This is the visible top face of a robot vacuum cleaner, 30,000 a year. It lies on a flat cover of 170 mm radius and hides an 84 × 46 mm opening in it. From the cover's centre, x to the left and y forward, the cover has a 4.1 mm hole at (120, -50), a 4.1 × 6.5 mm slot at (-120, -50) that points at the hole, and a moulding scar at (0, -40). A lid 156 mm wide fills the rear behind y = -84.4. It turns on 3.6 mm pins that reach x = ±83, with their axis at y = -87.4 in the cover's face. Two tails on the lid, at x = ±61.5 to ±76.5, reach forward under the panel to y = -75.4; they swing down as the lid opens and stop it on the floor of the cover's tray beneath it. Keys of 12, 18 and 12 mm stand at x = -20, 0 and 20, y = 22, and a 14 mm sensor window at (0, 141). Two round-ended slides, 28.6 mm wide, move on the cover at 45 degrees, 7.5 mm ahead of the radius, and come within 95 mm of centre. Fingers press on it, and the face should show no screws.

A face without screws points to glue, and a broad glued plate needs something to place it. Two 4 mm pegs, 2.5 mm long, do that: the one in the round hole sets the position, and the one in the slot only stops rotation, so the 240 mm between them may shrink differently in the two mouldings.

I mould it in PC, 3 mm thick, which is stiff enough over the opening and tough at the thin edges. Its radius of 168.5 mm leaves a 1.5 mm step to the cover, and the upper edge is rounded by 2 mm. Half-round seats in its back, beside the lid's notch, close over the lid's pins, so the hinge needs no other parts. The slots for the slides are 30.8 mm wide, about 1 mm clear on each side. A recess 0.7 mm deep at (0, -40) keeps the scar from holding the panel off the glue.

The part in build123d (millimetres):

```python
"""Top panel, lying on its face: z = 0 is the visible top, +z points down into the robot; x and y are measured from the cover's centre."""

import math
from build123d import *

WALL = 3  # the cover's plate
STOUT = 2.8  # floor of the cover's tray under the lid
R = 175
ARM_ANGLE, ARM_OUT, ARM_ASIDE, ARM_TRAVEL = 45, 168.5, 7.5, 15
HUB_X = ARM_OUT * math.cos(math.radians(ARM_ANGLE)) - ARM_ASIDE * math.sin(math.radians(ARM_ANGLE))
HUB_Y = ARM_OUT * math.sin(math.radians(ARM_ANGLE)) + ARM_ASIDE * math.cos(math.radians(ARM_ANGLE))
TOWER_R = 14.8
TOWER_BACK = -44
PANEL_R = 168.5
PANEL_T = 3
PANEL_PEG = (120, -50)
TOP_SPRUE = (0, -40)
PLATE_Z = PANEL_T + WALL
LID_W = 78
LID_HINGE = (-87.4, PANEL_T)
LID_PIN = 3.6
LID_OPEN = 95
TRAY_Z = 9
LID_TAIL_X, LID_TAIL_L, LID_TAIL_T = (61.5, 76.5), 12, 3  # two tails stop the open lid on the tray's floor
KEY_Y = 22
KEYS = [(-20, 12), (0, 18), (20, 12)]
EYE_AT = (0, 141)
EYE_D = 14


def turns(corners):
    """Each corner with its radius, the directions into and out of it, and the angle between them."""
    spots = [Vector(c[0], c[1]) for c in corners]
    for k, spot in enumerate(spots):
        into, out = (spot - spots[k - 1]).normalized(), (spots[(k + 1) % len(spots)] - spot).normalized()
        yield spot, corners[k][2] if len(corners[k]) > 2 else 0, into, out, math.atan2(into.cross(out).Z, into.dot(out))


def grown(corners, by):
    """The outline moved outward."""
    hand, moved = math.copysign(1, sum(t[4] for t in turns(corners))), []
    for spot, r, into, out, turn in turns(corners):
        spot += Vector(into.Y + out.Y, -into.X - out.X) * (hand * by / (1 + math.cos(turn)))
        moved.append((spot.X, spot.Y, r and max(r + by * math.copysign(1, turn * hand), 0.2)))
    return moved


def outline(corners, z=0.0):
    """A closed line through corners (x, y) or (x, y, radius)."""
    bends, edges = [], []
    for spot, r, into, out, turn in turns(corners):
        spot, reach = spot + Vector(0, 0, z), r * math.tan(abs(turn) / 2)
        bends.append((spot - into * reach, spot + (out - into).normalized() * r * (1 / math.cos(turn / 2) - 1) if r else None, spot + out * reach))
    for k, (start, middle, end) in enumerate(bends):
        if middle is not None:
            edges.append(Edge.make_three_point_arc(start, middle, end))
        if (bends[(k + 1) % len(bends)][0] - end).length > 1e-5:
            edges.append(Edge.make_line(end, bends[(k + 1) % len(bends)][0]))
    return Wire(edges)


def rect(x0, x1, y0, y1, r=0):
    return [(x0, y0, r), (x1, y0, r), (x1, y1, r), (x0, y1, r)]


def prism(corners, z0, z1, draft=0.0, grow=0.0):
    """An extrusion from z0 to z1 that narrows by its draft."""
    first = outline(grown(corners, grow), z0)
    if not draft:
        return Solid.extrude(Face(first), Vector(0, 0, z1 - z0))
    return Solid.make_loft([first, outline(grown(corners, grow - abs(z1 - z0) * math.tan(math.radians(draft))), z1)], ruled=True)


def block(x0, x1, y0, y1, z0, z1, draft=0.0, r=0):
    return prism(rect(x0, x1, y0, y1, r), z0, z1, draft)


def post(at, d, z0, z1, draft=0.0):
    """A round boss or hole of diameter d at z0, which narrows by its draft."""
    plane, long = Plane((at[0], at[1], z0), x_dir=(1, 0, 0), z_dir=(0, 0, z1 - z0)), abs(z1 - z0)
    return Solid.make_cone(d / 2, d / 2 - long * math.tan(math.radians(draft)), long, plane) if draft else Solid.make_cylinder(d / 2, long, plane)


def rod(at, d, x0, x1, draft=0.0):
    """The same along x, at (y, z)."""
    return Plane.YZ.location * post(at, d, x0, x1, draft)


def turned(corners, at=(0, 0)):
    """A revolve about z of corners (r, z)."""
    return Pos(at[0], at[1]) * Solid.revolve(Face(Plane.XZ.location * outline(corners)), 360, Axis.Z)


def join(*features):
    add([s for f in features for s in f.solids()])


def cut(*features):
    add([s for f in features for s in f.solids()], mode=Mode.SUBTRACT)


def both(*features):
    """Each feature, and its mirror image on the other side."""
    return [g for f in features for g in (f, f.mirror(Plane.YZ))]


def arm_place(side=1):
    return Pos(side * HUB_X, HUB_Y) * Rot(0, 0, 90 - side * (90 - ARM_ANGLE))


LID_FRONT = LID_HINGE[0] + LID_HINGE[1]
TOP_WAY = rect(TOWER_BACK - ARM_TRAVEL - 0.8, 55, -TOWER_R - 0.6, TOWER_R + 0.6, TOWER_R + 0.6)
VISOR_WAY = rect(TOP_WAY[0][0] - ARM_TRAVEL, 55, TOP_WAY[0][1], TOP_WAY[2][1], TOP_WAY[0][2])


def lid_pins(d, long):
    return both(rod(LID_HINGE, d, LID_W - 10, LID_W + long))


def tail_ways(z0, z1):
    """The room that the lid's tails swing in; the open lid's tails lie on its rear edge."""
    lean = math.radians(LID_OPEN)
    stop = LID_HINGE[0] - LID_TAIL_T / math.sin(lean) + (TRAY_Z + STOUT - PANEL_T) / math.tan(lean) - 0.01
    return both(block(LID_TAIL_X[0] - 0.4, LID_TAIL_X[1] + 0.4, stop, LID_HINGE[0] + LID_TAIL_L + 0.9, z0, z1))


def face_disc():
    return turned([(0, 0), (PANEL_R - 0.2, 0, 2), (PANEL_R, PANEL_T), (0, PANEL_T)])


with BuildPart() as panel:
    join(face_disc(), *both(post(PANEL_PEG, 4, PANEL_T, PLATE_Z - 0.5, 1)))
    cut(block(-LID_W - 0.4, LID_W + 0.4, -R, LID_FRONT + 0.4, -1, TRAY_Z), *lid_pins(LID_PIN + 0.2, 5.3), *both(arm_place() * prism(VISOR_WAY, -1, TRAY_Z)))
    cut(post(EYE_AT, EYE_D + 0.1, -1, TRAY_Z), *[post((x, KEY_Y), d + 0.5, -1, TRAY_Z) for x, d in KEYS], *tail_ways(PANEL_T - 0.3, TRAY_Z))
    cut(post(TOP_SPRUE, 9, PANEL_T, PANEL_T - 0.7, 30))  # clears the scar of the top cover's sprue

result = panel.part
```
